A crew member in gloves must lock and free a drone's folding arm with this part, and it must never come off. Positions run outboard along the arm from x = 0, the inboard end of the fixed nose.

The nose is 58 mm across, has an M58 x 3 thread and ends at x = 10.5. There the moving half's flange begins, 54 mm across, with its back face at x = 36. Behind it is a 50 mm barrel. An O-ring, 2 mm thick, sits in a 51 mm groove around the flange at x = 32. Two screw heads on the barrel begin at x = 57 and limit the travel.

Hand torque is about 10 N m. A hard landing bends the joint with 115 N m, which pulls about 3 kN through one side of this part. It works greased, in rain and grit. Annual need: 900.

This is a union nut: the thread takes hold of the nose, and a lip behind the flange pulls the two halves together all round.

At 45 mm long it has 12 mm of travel before the screw heads. Four turns of 3 mm use it up and leave the thread 1.5 mm clear of the nose.

I saw it from a 6061 profile, 64 mm round with two ribs to 72 mm, so the grip needs no milling. Only the inside is turned: 11 mm of thread, a relief, a 54.6 mm bore over the flange, and a lip of 50.2 mm that runs on the barrel. A tapered entry eases the O-ring into the bore, but at assembly the thread passes over the ring first, and the usual core of about 54.8 mm would scrape the ring's 55 mm. So I have the core bored to 55.2 mm, which M58 x 3 still allows and which clears the ring by 0.1 mm all round.

The thinnest wall, at the relief, is 2.8 mm. If a third of that ring takes the landing's pull, 3,000 N / 180 mm² = 17 MPa. The lip sees more, an estimated 28 MPa. Hard anodising protects thread and lip from wear; the thread is cut 0.1 mm wider to leave room for it.

CAD program (build123d, mm):

```python
"""Lock sleeve. Captive on the moving half. It is home when its lip bears on the flange; four turns back it is off the nose's thread.

z runs outboard from the sleeve's inboard end, and equals the brief's x when the sleeve is home.
NOSE_FROM and FLANGE_TO count from the fold's pin, 22 mm inboard of x = 0.
"""

import math
from build123d import *

NOSE_FROM = 22
LOCK_D = 58  # the thread is drawn at its full diameter; its core is bored to 55.2, to pass over the O-ring's 55
FLANGE_TO = 58
SLEEVE_L, SLEEVE_D = 45, 64
SLEEVE_THREAD, SLEEVE_RELIEF, RELIEF_D, LIP_BORE, LIP_LEAD = 11, 5, 58.4, 50.2, 0.5
SLEEVE_BORE, SLEEVE_LEAD = 54.6, (0.5, 1.5)  # the O-ring is squeezed 10 % and greased, and drags about 1 N m
RIB_W, RIB_SPAN, RIB_R = 12, 72, 2


def corners(x, y):
    return [(x, y), (-x, y), (-x, -y), (x, -y)]


def section(points):
    """A closed outline in the XZ plane."""
    return Face(Wire.make_polygon([(x, 0, z) for x, z in points]))


def round_corners(sketch, points, r):
    fillet([v for v in sketch.vertices() if any(math.hypot(v.X - x, v.Y - y) < 0.05 for x, y in points)], r)


def sleeve_outline():
    with BuildSketch() as plan:
        Circle(SLEEVE_D / 2)
        Rectangle(RIB_W, RIB_SPAN)
        round_corners(plan, corners(RIB_W / 2, RIB_SPAN / 2) + corners(RIB_W / 2, math.sqrt(SLEEVE_D**2 - RIB_W**2) / 2), RIB_R)
    return plan.sketch.face()


RELIEF_TO, LIP_AT = SLEEVE_THREAD + SLEEVE_RELIEF, FLANGE_TO - NOSE_FROM
SLEEVE_MOUTH = [(LOCK_D / 2, 0), (LOCK_D / 2, SLEEVE_THREAD), (RELIEF_D / 2, SLEEVE_THREAD), (RELIEF_D / 2, RELIEF_TO)]
RING_ENTRY = [(SLEEVE_BORE / 2 + SLEEVE_LEAD[0], RELIEF_TO), (SLEEVE_BORE / 2, RELIEF_TO + SLEEVE_LEAD[1])]
SLEEVE_LIP = [(SLEEVE_BORE / 2, LIP_AT), (LIP_BORE / 2 + LIP_LEAD, LIP_AT), (LIP_BORE / 2, LIP_AT + LIP_LEAD), (LIP_BORE / 2, SLEEVE_L)]

with BuildPart() as sleeve:
    extrude(sleeve_outline(), SLEEVE_L)
    revolve(section([(0, 0), *SLEEVE_MOUTH, *RING_ENTRY, *SLEEVE_LIP, (0, SLEEVE_L)]), Axis.Z, mode=Mode.SUBTRACT)

result = sleeve.part
```
